Each bending joint of a pipe robot is moved by a gear fixed to one module while the next module's idler climbs round it. This piece is the fixed gear, and it also holds the joint's pivot pin.

Measure x outward along the joint axis from the end face of the pilot on the supporting arm. That pilot is 26.96 mm across and 2.3 long. Three M2 countersunk screws come through it on an 8 mm radius, 120° apart, and reach x 4.2. The idler has 26 teeth, module 0.5, 20°, at 23 mm centres, from x −2 to 1.7. The pivot pin, 6.99 mm across, is held by an M2 screw on the axis. It carries a 7 × 11 bearing whose inner ring starts at x 5.0; the bearing's flange and outer ring must not be touched. Outside 17.8 mm radius, a plate starts at x 2.6.

The joint swings up to 200° and, forced from outside, slips at 2.0 N m. The gears run open and greased, in damp pipes. Sixty a year.

23 mm centres and 26 idler teeth call for 66 teeth, 34 mm over the tips. At slip they carry 2.0 N m/16.5 mm = 121 N. The steel is 42CrMo4 bar, bought hardened and tempered, so nothing is heat-treated after hobbing. Nickel plating protects it in the damp.

The teeth are 3.6 mm wide and end 1 mm short of the plate. They run all the way round, although only 200° is used, because the hob cuts a full ring.

A 27 mm recess, 2 mm deep, centres the gear on the arm and leaves 2.4 mm of rim under the teeth. The 21 mm hub behind it gives the three M2 threads 4.6 mm of metal. On the other side a 7 mm seat, 2.1 mm deep, centres the pivot pin over its M2 thread. The last 0.4 mm of the hub narrows to 8.4 mm, so that it meets the bearing's inner ring alone.

The model, in build123d:

```python
"""Joint gear. Its z runs outward along the joint axis, as x does in the brief, but the end face of the arm's pilot, x 0, lies at z 15."""

import math
from build123d import *

MODULE, PRESSURE_ANGLE, BACKLASH = 0.5, 20, 0.05
JOINT_TEETH = 66
GEAR_X = (13, 16.6)
GEAR_SEAT_D, GEAR_SEAT_X, GEAR_SCREW_R = 27, 15, 8
GEAR_SCREWS = [(GEAR_SCREW_R * math.cos(math.radians(a)), GEAR_SCREW_R * math.sin(math.radians(a))) for a in (0, 120, 240)]
JOINT_GEAR = ([(34, GEAR_X[0]), (34, GEAR_X[1]), (21, GEAR_X[1]), (21, 19.6, 0.3), (8.4, 19.6), (8.4, 20)],
              [(GEAR_SEAT_D, GEAR_X[0], 0.3), (GEAR_SEAT_D, GEAR_SEAT_X), (2, GEAR_SEAT_X), (2, 17.9), (7, 17.9), (7, 20, 0.2)])
THREAD_PITCH = {1.6: 0.35, 2: 0.4, 2.5: 0.45, 4: 0.7, 10: 0.75}  # ISO metric coarse; M10 is fine
X, Y, Z = Vector(1, 0, 0), Vector(0, 1, 0), Vector(0, 0, 1)
CUT = Mode.SUBTRACT


def outline(*corners):
    """A sketch through corners (u, v) or (u, v, radius)."""
    with BuildSketch(mode=Mode.PRIVATE) as sketch:
        with BuildLine():
            Polyline(*[c[:2] for c in corners], close=True)
        make_face()
        for u, v, radius in (c for c in corners if len(c) == 3):
            fillet(sketch.vertices().sort_by_distance((u, v, 0))[0], radius)
    return sketch.sketch


def slab(axis, sketch, span, mode=Mode.ADD):
    """Extrudes a sketch over a span of one axis. Its (u, v) are (y, z) for X, (x, z) for Y and (x, y) for Z."""
    plane = {"X": Plane.YZ.offset(span[0]), "Y": Plane.XZ.offset(-span[0]), "Z": Plane.XY.offset(span[0])}[axis]
    extrude(sketch.moved(plane.location), amount=span[1] - span[0], dir={"X": X, "Y": Y, "Z": Z}[axis], mode=mode)


def chamfered(profile):
    """The corners (radius, z) of a turned profile, with its chamfers drawn in."""
    corners = [Vector(p[0] / 2, p[1]) for p in profile]
    points = []
    for i, (p, corner) in enumerate(zip(profile, corners)):
        if len(p) == 2:
            points.append(corner)
            continue
        for j in (i - 1, i + 1):
            points.append(corner + (corners[j] - corner).normalized() * p[2] if 0 <= j < len(corners) else None)
    return points


def contours(profile):
    """Outside and inside of a turned piece as (radius, z); a chamfer at an end runs into the end face."""
    sides = []
    for side, toward in zip(profile, (-1, 1)):
        points = chamfered(side)
        for end in (0, -1):
            if points[end] is None:
                points[end] = Vector(side[end][0] / 2 + toward * side[end][2], side[end][1])
        sides.append([(round(p.X, 4), round(p.Y, 4)) for p in points])
    return sides


def spin(points, plane=Plane.XY, mode=Mode.ADD):
    """Revolves corners (radius, z) about a plane's z."""
    revolve(outline(*points).moved(plane.location * Plane.XZ.location), Axis(plane.origin, plane.z_dir), mode=mode)


def turned(profile):
    outside, inside = contours(profile)
    spin(outside + inside[::-1])


def hole(at, along, d, depth, sink=0, ream=False):
    """A drilled or reamed hole, with a 90 degree countersink of that diameter."""
    return {"at": Vector(at), "along": along, "d": d, "depth": depth, "sink": sink, "ream": ream, "tap": 0}


def tapped(at, along, size, length, depth=None):
    """A tapped hole: full thread over length, and the core drilled on to depth."""
    return hole(at, along, round(size - THREAD_PITCH[size], 2), depth or length + 3 * THREAD_PITCH[size]) | {"tap": size, "length": length}


def drill(holes):
    for h in holes:
        r, mouth = h["d"] / 2, h["sink"] / 2
        wall = [(mouth, 0), (r, mouth - r)] if mouth else [(r, 0)]
        if h["tap"]:
            wall = [(h["tap"] / 2, 0), (h["tap"] / 2, h["length"]), (r, h["length"])]
        spin([(0, 0), *wall, (r, h["depth"]), (0, h["depth"] + 0.6 * r)], Plane(h["at"], z_dir=h["along"]), CUT)


def toothed(teeth, turn=0.0, shift=0.0):
    """An involute gear's outline, with a tooth at the angle turn."""
    pitch = MODULE * teeth / 2
    base, root, tip = pitch * math.cos(math.radians(PRESSURE_ANGLE)), pitch + (shift - 1.25) * MODULE, pitch + (shift + 1) * MODULE
    thickness = MODULE * (math.pi / 2 + 2 * shift * math.tan(math.radians(PRESSURE_ANGLE))) - BACKLASH
    involute = lambda r: math.tan(math.acos(base / r)) - math.acos(base / r)
    half = lambda r: thickness / (2 * pitch) + involute(pitch) - involute(max(r, base))
    start, edges = max(root, base), []
    for k in range(teeth):
        middle = math.radians(turn) + 2 * math.pi * k / teeth
        at = lambda r, side, more=0: Vector(r, 0).rotate(Axis.Z, math.degrees(middle + more + side * half(r)))
        for side in (-1, 1):
            edges.append(Edge.make_three_point_arc(at(start, side), at((2 * start + tip) / 3, side), at(tip, side)))
            if root < start:
                edges.append(Edge.make_line(at(root, side), at(start, side)))
        edges += [Edge.make_line(at(tip, -1), at(tip, 1)), Edge.make_line(at(root, 1), at(root, -1, 2 * math.pi / teeth))]
    return Face(Wire(edges))


def cut_teeth(teeth, span, shift=0.0):
    """Leaves teeth on a turned blank over a span of z."""
    slab("Z", Face(Wire.make_circle(MODULE * teeth / 2 + 2), [toothed(teeth, shift=shift).outer_wire()]), span, CUT)


JOINT_GEAR_HOLES = [tapped((u, v, GEAR_SEAT_X), Z, 2, 5.5) for u, v in GEAR_SCREWS]

with BuildPart() as gear:
    turned(JOINT_GEAR)
    cut_teeth(JOINT_TEETH, GEAR_X)
    drill(JOINT_GEAR_HOLES)

result = gear.part
```
